- This is the lower of two equipment decks in a waiter robot. It carries a scanner and two motor drivers, and passes the upper body's load down. 200 a year, indoors.
- Datum: x from the centreline, y rearward from a line 10 mm behind the mast's middle, z from the deck's upper face.
- Lower pillars (M8): x = ±108, y = -152 and 135. Upper pillars (M8): x = ±108, y = -26 and 105.
- Worst load, full tray: the front upper pair pushes down with 640 N, the rear pair pulls up with 320 N.
- Batteries 181 wide stand up through the deck from y = 32.5 back; a 50 mm wide tongue stands before them at y = 30. They slide out rearward.
- Scanner: three M3 screws on a 56 mm circle round (0, -122), one at the rear.
- Drivers: M4 at x = ±66, y = -34 and 18, screwed from above.
- Cables pass down near x = ±17, y = -20.
- Gearheads beyond x = ±120, y = -100 to -20, rise to z = -24.

The pillars don't line up, so the deck works as a beam. The front lower pair takes about 326 N, 126 mm ahead of the upper pair: 41 N m across the deck.

I choose 4 mm aluminium, laser-cut, with a 28 mm flange folded down along each side. The batteries need an opening from y = 28 to the rear edge, 188 mm wide, which leaves two legs only 36 mm wide. Flat, each leg would see about 125 MPa from its 12 N m. With the flange it sees about 15, and it is far stiffer.

The gearheads rise to z = -24, where they would hit the flanges. A notch 104 mm long cuts each flange back to 22 mm there. That is also the most loaded section, and with the cable holes taken out it still works at only about 38 MPa.

The driver holes are 5.4 mm for clinch nuts, so those screws need no spanner underneath. The two 24 mm cable holes take grommets.

The model, in build123d:

```python
"""Middle deck."""

import math
from build123d import *

DECK_T, DECK_FLANGE, DECK_R = 4, 28, 4
BAY_W, BAY_Y, BAY_R = 188, 28, 12  # the batteries stand through the middle deck
MID_X, MID_Y = 130, (-172, 152)
PILLAR_X = 108
LOWER_PILLAR_Y, UPPER_PILLAR_Y = (-152, 135), (-26, 105)
GROMMET_D = 24
MID_GROMMETS = [(17, -20), (-17, -20)]
AXLE_Y = -60
GEAR_W = 80
SCANNER_Y = -122
SCANNER_PCD = 56
DRIVER_AT = [(66, -8), (-66, -8)]
DRIVER_PITCH = 52
CLEAR = {3: 3.4, 4: 4.5, 5: 5.5, 6: 6.6, 8: 9}
CLINCH = {4: (5.4, 7.9), 5: (6.4, 8.7)}  # shank, body


def folded(points, t, r):
    """The section of a bent sheet that lies to the left of the line through the points; r is the inside radius, or one for each bend."""
    line = [Vector(p) for p in points]
    left = [(b - a).normalized().rotate(Axis.Z, 90) for a, b in zip(line, line[1:])]
    other = [p + m * t for p, m in zip(line, [left[0], *((m + n) / (1 + m.dot(n)) for m, n in zip(left, left[1:])), left[-1]])]
    face = Face(Wire.make_polygon(line + other[::-1]))
    for k, inside in enumerate(r if isinstance(r, list) else [r] * (len(line) - 2), 1):
        turns_left = left[k - 1].cross(left[k]).Z > 0
        for corner, radius in ((line[k], inside + t * turns_left), (other[k], inside + t * (not turns_left))):
            face = face.fillet_2d(radius, [face.vertices().sort_by_distance(corner)[0]])
    return face


def both(points):
    return [(s * x, y) for x, y in points for s in (1, -1)]


def pair(at, dx, dy):
    return [(at[0] + s * dx / 2, at[1] + s * dy / 2) for s in (1, -1)]


def ring(at, pcd, count, start):
    return [(at[0] + pcd / 2 * math.cos(a), at[1] + pcd / 2 * math.sin(a)) for a in (math.radians(start + 360 * k / count) for k in range(count))]


PILLARS_LOW, PILLARS_UP = both([(PILLAR_X, y) for y in LOWER_PILLAR_Y]), both([(PILLAR_X, y) for y in UPPER_PILLAR_Y])
SCANNER_HOLES = ring((0, SCANNER_Y), SCANNER_PCD, 3, 90)
DRIVER_HOLES = [p for at in DRIVER_AT for p in pair(at, 0, DRIVER_PITCH)]


def channel(start, end):
    """A deck's section: its upper face at 0, and a flange turned down at each end."""
    return folded([(end, -DECK_FLANGE), (end, 0), (start, 0), (start, -DECK_FLANGE)], DECK_T, DECK_R)


with BuildPart() as part:
    with BuildSketch(Plane.XZ.offset(-MID_Y[1])):
        add(channel(-MID_X, MID_X))
    extrude(amount=MID_Y[1] - MID_Y[0])
    with BuildSketch():
        with Locations((0, BAY_Y + 100)):
            RectangleRounded(BAY_W, 200, BAY_R)
        for d, holes in ((CLEAR[8], PILLARS_LOW + PILLARS_UP), (CLEAR[3], SCANNER_HOLES), (CLINCH[4][0], DRIVER_HOLES), (GROMMET_D, MID_GROMMETS)):
            with Locations(*holes):
                Circle(d / 2)
    extrude(amount=-DECK_T, mode=Mode.SUBTRACT)
    with BuildSketch(Plane.YZ):  # the gearheads rise into these notches
        with Locations((AXLE_Y, -DECK_FLANGE)):
            RectangleRounded(GEAR_W + 24, 12, 4)
    extrude(amount=MID_X, both=True, mode=Mode.SUBTRACT)

result = part.part
```
